People open a laboratory oven's door by this handle, after the latch is released. The door weighs 4.6 kg and swings with a pull of about 5 N, but its front gets warm, as the oven works at up to 200 °C behind it. The handle stands upright on the flat front sheet and should give the fingertips a hold.

Two M4 screws come from inside the door, 76 mm apart, and reach 4.8 mm beyond the front face. From the screws' line there are 19 mm to the door's edge on one side and 36 mm to the window on the other. We make 800 ovens a year, each with one handle.

A warm door and bare fingers call for a material that conducts heat badly and doesn't soften, so the handle is bakelite, compression moulded.

It is a bow 106 mm long and 25 mm high. The opening under it is about 60 mm long and 14 mm high at the middle, enough for fingertips but not for whole fingers, and leaves 11 mm of material above. At its widest the handle measures 16 mm, well inside the door's edge.

The mould parts along the ridge. The finger opening is smallest at that plane and widens to both sides, to about 16 mm high where it meets the flanks, 6 mm from it, so each mould half draws out freely.

Threads cut in bakelite would crumble, so each foot has a 6.4 mm socket, 7 mm deep, for a moulded-in brass M4 insert. The feet taper to points beyond the screws.

The model, in FreeCAD:

```python
"""Door handle. A bow with pointed feet; the mould parts along its ridge.
z = 0 is the door's front face, midway between the screws; z points out of the door, and y up."""

import FreeCAD as App
import Part
from FreeCAD import Vector

SIDES = (-1, 1)
HANDLE_SCREW = 38
INSERT_D = 6.4
INSERT_L = 7
HANDLE_ROWS = ((0, 6.6, 25), (13, 7.1, 23.5), (26, 8.1, 19.5), (36, 8, 15), (44, 6.2, 10), (50, 3.4, 5), (53, 1.2, 1.8))  # from the middle, half width, height
HANDLE_ARCH = ((-10, 32, 18), (0, 30, 14), (10, 32, 18))  # the room for the fingers: x, half length, height


def bezier(*poles):
    curve = Part.BezierCurve()
    curve.setPoles(list(poles))
    return curve.toShape()


def section(v, w, h):
    """The outline of the bow at y = v: a flat base and two flanks that meet at the ridge."""
    left, right, ridge = Vector(-w, v, 0), Vector(w, v, 0), Vector(0, v, h)
    return Part.Wire([
        Part.makeLine(left, right),
        bezier(right, Vector(w * 0.9, v, h * 0.75), Vector(w, v, h * 0.88), ridge),
        bezier(ridge, Vector(-w, v, h * 0.88), Vector(-w * 0.9, v, h * 0.75), left),
    ])


def ellipse(x, half, h):
    """An ellipse square to x, its long axis along y."""
    curve = Part.Ellipse(Vector(x, half, 0), Vector(x, 0, h), Vector(x, 0, 0))
    return Part.Wire([curve.toShape()])


rows = [(-v, w, h) for v, w, h in HANDLE_ROWS[:0:-1]] + list(HANDLE_ROWS)
bow = Part.makeLoft([section(v, w, h) for v, w, h in rows], True, False, False, 8)
arch = Part.makeLoft([ellipse(x, half, h) for x, half, h in HANDLE_ARCH], True, True)
part = bow.cut(arch)
for s in SIDES:
    part = part.cut(Part.makeCylinder(INSERT_D / 2, INSERT_L, Vector(0, s * HANDLE_SCREW, 0)))

result = part
Part.show(result)
```
